Tomatoes roll into a crate from its front end, and a few bounce on toward the far end and out through a side window. Screen that end. Leave at least 80 mm of the window's front open, so that staff can see how full the crate is.

Datum: the underside of the window's lower bar at its outer face, where it meets the front jamb; y runs rearward. The bar is 20 mm deep and 375 long, with an M4 slot along the middle of its underside. The crate's rim is 124 mm below, its near side 32 mm inward from the datum face, and its far end at y 211. The crate slides out the other way after a 14 mm lift. Nothing may stick out past the bar into the aisle.

A fruit weighs 25 g at most and arrives at perhaps 2 m/s. Sun and damp are constant. Five a year.

The hit is only ½ x 0.025 x 2² = 0.05 J, so a thin blade is enough. ASA stands sunlight, and filament printing suits five pieces: the outer face lies on the bed, and the foot rises from it without support.

The blade is 2 mm thick and flush with the bar's outer face. It hangs from y 90 to 240, which leaves 90 mm of window open in front. Its lower edge runs on to about y 320, past the crate's end, to catch fruit that leaves over the far corner.

At its deepest it hangs 116 mm, 8 mm above the rim, so a crate at rest never touches it. When lifted, the rim rises past the lower edge, but stays 30 mm inward of the blade.

The foot, 18 mm wide and 4 mm thick, lies under the bar with two 4.5 mm holes, 100 mm apart, for screws into the slot. Free corners are rounded by 4 mm.

The model, in FreeCAD:

```python
"""Fruit baffle. The origin is on the bar's lower outer edge at the brief's y 240; here x runs forward, y down and z out toward the aisle."""

import FreeCAD as App
import Part
from FreeCAD import Vector

Y = Vector(0, 1, 0)
CLEAR = {3: 3.4, 4: 4.5, 5: 5.5, 6: 6.6, 8: 9}  # clearance holes
BLADE_T, BLADE_FOOT = 2, (18, 4)
BAFFLE = [(0, 0), (150, 0), (150, 104), (0, 116), (-84, 108)]
BAFFLE_HOLES = (25, 125)


def outline(points):
    corners = [Vector(x, y, 0) for x, y in points]
    return Part.Face(Part.makePolygon(corners + corners[:1]))


def rod(d, start, way, length):
    return Part.makeCylinder(d / 2, length, start, way)


points = BAFFLE
holes = BAFFLE_HOLES

width, t = BLADE_FOOT
blade = outline(points).extrude(Vector(0, 0, -BLADE_T))
corners = [e for e in blade.Edges if e.BoundBox.ZLength > BLADE_T / 2 and e.CenterOfMass.y > t]
blade = blade.makeFillet(4, corners)
foot = Part.makeBox(points[1][0], t, width, Vector(0, 0, -width))
sheet = blade.fuse(foot).removeSplitter()
sheet = sheet.cut([rod(CLEAR[4], Vector(u, 0, -10), Y, t) for u in holes])

result = sheet
Part.show(result)
```
